Background: at the front of a horizontal spindle motor, this cover clamps the bearing's outer ring and keeps splashed coolant out at up to 8,000 rpm, without rubbing.

Requirements, in mm forward of the bearing's front face:
- Bearing outer ring ⌀110 at 0; hold it firmly.
- Housing face, ring-shaped round the bearing, at 4.
- Surrounding flange bore ⌀192, with its front edge at 20; don't stand proud of it.
- Lock nut ⌀70 from 0 to 14, turning.
- Slinger disc ⌀112 from 14 to 26, turning.
- Four M6 screws come from behind on a ⌀160 circle at 45°; their tips reach 14.
- The front face stays closed over those screws.
- Seal the joint with the housing. Liquid that does get in must run out at the bottom.
- 3,000 a year.

Clamping and sealing pull against each other: if the cover bottoms on the housing, the bearing is loose. So its spigot is 4.3 mm long against a 4 mm step, which leaves 0.3 mm open all round. An O-ring of 2.5 mm section closes that joint. It lies in a 1.75 mm rebate at the rim, so it is squeezed to 2.05 mm, or 18%.

The piece is a sand-cast iron ring, turned all over. A recess of 113 mm, 7 mm deep, takes the slinger with 0.5 mm of radial gap and 1 mm behind it. The 72 mm bore clears the lock nut by 1 mm. Together they make a labyrinth with nothing to wear.

The M6 threads are blind from behind, in the full 15.7 mm thickness. At the bottom a gutter 6 mm wide and 3 mm deep cuts through the spigot and leads to a 4 mm drain through the front.

CAD program (OpenSCAD, mm):

```openscad
// Bearing cover. z = 0 is its front face, 20 mm forward of the bearing's
// front face; z points to the rear, y points up.
// Names in _Y are stations along the motor's axis, counted to the rear
// from a zero that lies 4 mm behind the cover's front face.

$fn = 96;

EDGE = 0.5;
PITCH = 1;  // M6
COVER_Y = -4;
NUT_Y = 2;
NOSE_Y = 12;
BEARING_Y = 16;
NOSE_D = 192;
FRONT_BEARING = [50, 110, 27, 69.2];
SLINGER_D = 112;
COVER_GAP = 0.3;
COVER_RELIEF_D = 96;
COVER_CIRCLE = 160;
COVER_THREAD = [6, 11.5, 13];  // diameter, thread depth, drilled depth
O_RING = [185, 2.5];
O_RING_REBATE = 1.75;
DRAIN_D = 4;
DRAIN_R = 70;
GUTTER_W = 6;  // leads from the bearing to the drain
GUTTER_DEPTH = 3;
GUTTER_R = 42;
LOCK_NUT_OD = 70;  // outside diameter

back = NOSE_Y - COVER_GAP - COVER_Y;
end = BEARING_Y - COVER_Y;
eps = 0.01;

// A blind tapped hole that goes down from z = 0.
module tapped(d, thread, drilled) {
    core = (d - PITCH) / 2;
    rotate_extrude()
        polygon([
            [0, eps], [d / 2, eps], [d / 2, -thread], [core, -thread],
            [core, -drilled], [0, -drilled - 0.6 * core]
        ]);
}

// Its spigot clamps the outer ring, its rebate holds an O-ring;
// its recess and bore form a labyrinth with slinger and nut.
module bearing_cover_profile() {
    rim = NOSE_D / 2 - 0.3;
    well = NUT_Y + 1 - COVER_Y;
    spigot = FRONT_BEARING[1] / 2 - 0.04;
    relief = COVER_RELIEF_D / 2;
    recess = SLINGER_D / 2 + 0.5;
    bore = LOCK_NUT_OD / 2 + 1;
    polygon([
        [bore, well], [recess, well],
        [recess, EDGE], [recess + EDGE, 0],
        [rim - EDGE, 0], [rim, EDGE],
        [rim, back - O_RING_REBATE],
        [O_RING[0] / 2, back - O_RING_REBATE],
        [O_RING[0] / 2, back],
        [spigot, back], [spigot, end],
        [relief, end], [relief, end - 2], [bore, end - 2]
    ]);
}

difference() {
    rotate_extrude($fn = 360)
        bearing_cover_profile();

    for (a = [45 : 90 : 315])
        rotate([0, 0, a])
            translate([COVER_CIRCLE / 2, 0, back])
                tapped(COVER_THREAD[0], COVER_THREAD[1], COVER_THREAD[2]);

    // gutter
    translate([0, 0, back - GUTTER_DEPTH])
        linear_extrude(height = back)
            hull()
                for (r = [GUTTER_R, DRAIN_R])
                    translate([0, -r])
                        circle(d = GUTTER_W);

    // drain
    translate([0, -DRAIN_R, -1])
        cylinder(d = DRAIN_D, h = end + 2);
}
```
